Twelve vacuum pickers sit in a row at the bottom of a robot's gripper. One piece holds them in line and closes the frame from below.

Datum: wrist axis (x along the row, y across) and the piece's underside.

- Pickers 89 mm apart, symmetrical about x = 0, on the line y = −56.
- Each has an air unit on top, 30 by 44 mm, and a block underneath, 25 mm along x by 72 mm along y. An 8 mm spigot joins them on the picker's centre. Two M4 screws pass through at (8, −10) and (−8, 10) from there.
- Side plates: 800 mm long, inner faces at y = ±92, with holes for M4 screws every 77 mm from x = −385 to 385, 5.5 mm up.
- A loaded picker weighs 0.6 kg and sees 2 g.
- The gripper's mass counts against the payload.
- People handle the edges. 200 a year.

The outer pickers stand at x = ±489.5, beyond the side plates, so the rail runs to 1,006 mm and carries them on short overhangs. Each pulls with 0.6 × 2 × 9.81 = 12 N about 90 mm out, next to nothing for a plate 184 mm wide. Thickness follows from the M4 threads in the long edges: 10 mm leaves at least 2.5 mm beside them.

I cut it from 6061 plate by laser, drill it in a jig and anodise it.

The pickers take up one side only, as their blocks end at y = −20. Behind them, from y = −12 to 68, six windows of 108 by 80 mm save about 1.4 kg, and 24 mm of plate stays at the far edge for its threads.

Spigots pass through 8.5 mm holes and screws through 4.5 mm ones, so each air unit can settle on its own block. Both faces have 0.4 mm chamfers.

CAD program (CadQuery, mm):

```python
"""Picker rail."""

import cadquery as cq

PITCH = 0.7  # ISO 261, coarse
CLEARANCE = 4.5  # ISO 273, medium
EDGE_BREAK = 0.4  # on the cut edges that a hand meets
COMB_WIDTH = 184
PICKER_RAIL = (1006, 10)
PICKERS = 12
PICKER_PITCH = 89
PICKER_Y = -56
PICKERS_X = [(k - (PICKERS - 1) / 2) * PICKER_PITCH for k in range(PICKERS)]
EJECTOR_HOLES = [(8, -10), (-8, 10)]
SCREW = 4
THREAD_DEPTH = 12


def picker_rail_blank():
    windows = (
        cq.Workplane("XY")
        .center(0, 28)
        .rarray(130, 1, 6, 1)
        .rect(108, 80)
        .extrude(PICKER_RAIL[1])
        .edges("|Z")
        .fillet(14)
    )
    return (
        cq.Workplane("XY")
        .box(PICKER_RAIL[0], COMB_WIDTH, PICKER_RAIL[1], centered=(True, True, False))
        .edges("|Z")
        .fillet(2)
        .cut(windows)
    )


def tapped_hole():
    """The thread, the drill's run-out past it and the drill's point, along +Y."""
    r, core = SCREW / 2, (SCREW - PITCH) / 2
    end = THREAD_DEPTH + 3 * PITCH
    return (
        cq.Workplane("XY")
        .polyline([
            (0, -1),
            (r, -1),
            (r, THREAD_DEPTH),
            (core, THREAD_DEPTH),
            (core, end),
            (0, end + 0.6 * core),
        ])
        .close()
        .revolve(360, (0, 0, 0), (0, 1, 0))
    )


def make_picker_rail():
    rail = (
        picker_rail_blank()
        .faces("|Z")
        .edges()
        .chamfer(EDGE_BREAK)
        .faces(">Z")
        .workplane(origin=(0, 0, 0))
        .pushPoints([(x, PICKER_Y) for x in PICKERS_X])
        .hole(8.5)
        .faces(">Z")
        .workplane(origin=(0, 0, 0))
        .pushPoints([(at + x, PICKER_Y + y) for at in PICKERS_X for x, y in EJECTOR_HOLES])
        .hole(CLEARANCE)
    )
    thread = tapped_hole()
    for x in range(-385, 386, 77):
        near_edge = thread.translate((x, -COMB_WIDTH / 2, PICKER_RAIL[1] / 2 + 0.5))
        far_edge = near_edge.mirror("XZ")
        rail = rail.cut(near_edge).cut(far_edge)
    return rail


result = make_picker_rail()
```
